Background: a small UAV rolls by two control surfaces in its wing's trailing edge. One shape serves both sides; 200 a year.

Datum: the hinge line, at mid-length; y aft, z up.

- The bay in the wing is 168 mm long. Its front wall is upright at y −0.5.
- The wing's section there reaches from about z −4.7 to 4.6 at the hinge, and tapers to 1.5 mm thick at y 35. The underside is flat from front to back. Along the span the wing curves up: it lies 0.6 mm lower than this at mid-length, and 0.6 mm higher at the aileron's ends.
- It turns 20° up and down without touching.
- Two hinges at x ±55: 3 mm knuckles on the line, with glued 2 mm shanks that end 12 mm from it.
- A control horn sits under the middle. Its 1 mm back plate, 6 × 21 mm, has 2.6 mm pegs at y 9 and 21, and needs 3.2 mm of foam between plate and horn.
- Hinge moment about 0.01 N m. Keep it light, against flutter.

The load is tiny and low mass matters most, so it is 150 g/l foam, about 5 g, routed from both sides.

It is 165 mm long, with 1.5 mm free at each end, and continues the wing's section to the 1.5 mm trailing edge. It is straight where the wing curves, so it steps from the wing's faces by up to 0.6 mm, at the middle and at the ends. The nose decides whether it can turn. A square one would swing its corner, 4.6 mm above the hinge, forward to y −1.1 at 20° and hit the wall at −0.5. So only a 4 mm high flat stands at y 0.5, and both faces lean back at 30° from there. At full throw the flat's edge comes to y −0.2, which leaves 0.3 mm.

Notches 5 mm wide clear the knuckles, and the shank holes are drilled in a jig. A recess in the top, with 0.2 mm of play round the back plate, leaves the 3.2 mm of foam that the pegs need.

The model, in build123d:

```python
"""Aileron."""

import math
from itertools import accumulate
from build123d import *

SMALL_R = 1.6
CHORD = 155
EDGE = 1.5
AIRFOIL = [(CHORD, EDGE), (140, 5.2), (116, 10.1), (93, 13.9), (70, 16.4), (47, 17.2), (28, 16), (15, 13.3), (7, 10), (2, 6.5), (0, 3.2), (2, 0.9), (8, 0)]
AILERON_LONG = 165
AILERON_HINGE = 120
AILERON_AXIS = 4.7
AILERON_HINGES = (-55, 55)
AILERON_FLAT = 2
AILERON_BEVEL = 30
HINGE_GAP = 0.5
HINGE_SHANK = 2
HINGE_LONG = 12
HINGE_NOTCH = (5, 1.75)
HORN_FOOT = (6, 21, 1.2)
HORN_PEGS = (9, 21)
HORN_PEG = (2.6, 6.8)
AILERON_GRIP = 3.2


def point(place, x=0, y=0, z=0):
    return (place * Pos(x, y, z)).position


def outline(*corners):
    """A face through corners (x, y) or (x, y, radius)."""
    with BuildSketch() as sketch:
        Polygon(*[c[:2] for c in corners], align=None)
        for x, y, radius in (c for c in corners if len(c) > 2):
            fillet(sketch.vertices().sort_by_distance((x, y, 0))[0], radius)
    face = sketch.face()
    return face if face.normal_at().Z > 0 else -face


def drilled(d, depth):
    """A blind hole down from z = 0, with the point of a 118 degree drill."""
    with BuildPart() as hole:
        with BuildSketch(Plane.XZ):
            add(outline((0, 0), (d / 2, 0), (d / 2, -depth), (0, -depth - d / 2 / math.tan(math.radians(59)))))
        revolve(axis=Axis.Z)
    return hole.part


AILERON_HORN = Pos(0, 0, -AILERON_AXIS)


def across(*corners, start=-5, end=60):
    """A side view (y, z) drawn along x."""
    with BuildPart() as prism:
        extrude(Plane.YZ.offset(start) * outline(*corners), amount=end - start)
    return prism.part


def oblong(y0, y1, z0, z1, *radius):
    return [(y0, z0, *radius), (y1, z0, *radius), (y1, z1, *radius), (y0, z1, *radius)]


def airfoil_curve(x=0, lift=0, lead=0, chord=CHORD, thick=1):
    """The section from the trailing edge over the top and round the nose, at x."""
    steps = [0, *accumulate(math.sqrt(math.dist(a, b)) for a, b in zip(AIRFOIL, AIRFOIL[1:]))]
    points = [Vector(x, lead + y * chord / CHORD, lift + min(z, EDGE + (z - EDGE) * thick)) for y, z in AIRFOIL]
    ways = [(points[1] - points[0]) / steps[1], Vector(0, (points[-1] - points[-2]).Y * 1.3 / (steps[-1] - steps[-2]), 0)]
    return Edge.make_spline(points, ways, parameters=steps, scale=False)


def closed(curve, floor=None):
    """A curve closed by a level underside."""
    a, b = curve @ 0, curve @ 1
    corners = [b, Vector(a.X, a.Y, b.Z), a] if floor is None else [b, Vector(b.X, b.Y, floor), Vector(a.X, a.Y, floor), a]
    return Wire([curve, *(Edge.make_line(p, q) for p, q in zip(corners, corners[1:]))])


def hinge_notches(xs, y=0):
    """Plans of the notches for the knuckles, on a hinge line at y"""
    return [oblong(x - HINGE_NOTCH[0] / 2, x + HINGE_NOTCH[0] / 2, y - HINGE_NOTCH[1], y + HINGE_NOTCH[1], SMALL_R) for x in xs]


def hinge_hole(x, way):
    """The mouth of the hole for a hinge's shank, forward (-1) or aft (1) of the hinge line; its z points out."""
    return Pos(x, way * HINGE_GAP, 0) * Rot(90 * way, 0, 0)


def hinge_holes(places):
    return [drilled(HINGE_SHANK, HINGE_LONG).moved(place) for place in places]


def hinge_cuts(xs, way):
    """The notches for the knuckles and the holes for the shanks"""
    return [*[Solid.extrude(Plane.XY.offset(-10) * outline(*plan), (0, 0, 20)) for plan in hinge_notches(xs)], *hinge_holes([hinge_hole(x, way) for x in xs])]


def peg_places(seat):
    return [(point(seat, 0, y).X, point(seat, 0, y).Y) for y in HORN_PEGS]


def peg_holes(seat):
    """For the pegs of a horn's back plate."""
    return [Solid.make_cylinder(HORN_PEG[0] / 2, 20, Plane((x, y, -10))) for x, y in peg_places(seat)]


def plate_recess():
    """Plan of the recess for an aileron horn's back plate"""
    (wide, long, _), middle = HORN_FOOT, sum(HORN_PEGS) / 2
    return oblong(-wide / 2 - 0.2, wide / 2 + 0.2, middle - long / 2 - 0.2, middle + long / 2 + 0.2, 2)


def aileron_section(x=0):
    return airfoil_curve(x, -AILERON_AXIS, -AILERON_HINGE)


high = 2 * AILERON_AXIS
nose = [(HINGE_GAP, AILERON_FLAT), (HINGE_GAP + (high - AILERON_FLAT) * math.tan(math.radians(AILERON_BEVEL)), high), (CHORD, high)]
with BuildPart() as aileron:
    extrude(Face(closed(aileron_section())), amount=AILERON_LONG / 2, both=True)
    add(across(*nose, *[(y, -z) for y, z in nose[::-1]], start=-AILERON_LONG, end=AILERON_LONG), mode=Mode.INTERSECT)
    extrude(Plane.XY.offset(AILERON_GRIP - AILERON_AXIS) * outline(*plate_recess()), amount=10, mode=Mode.SUBTRACT)
    add(hinge_cuts(AILERON_HINGES, 1) + peg_holes(AILERON_HORN), mode=Mode.SUBTRACT)

result = aileron.part
```
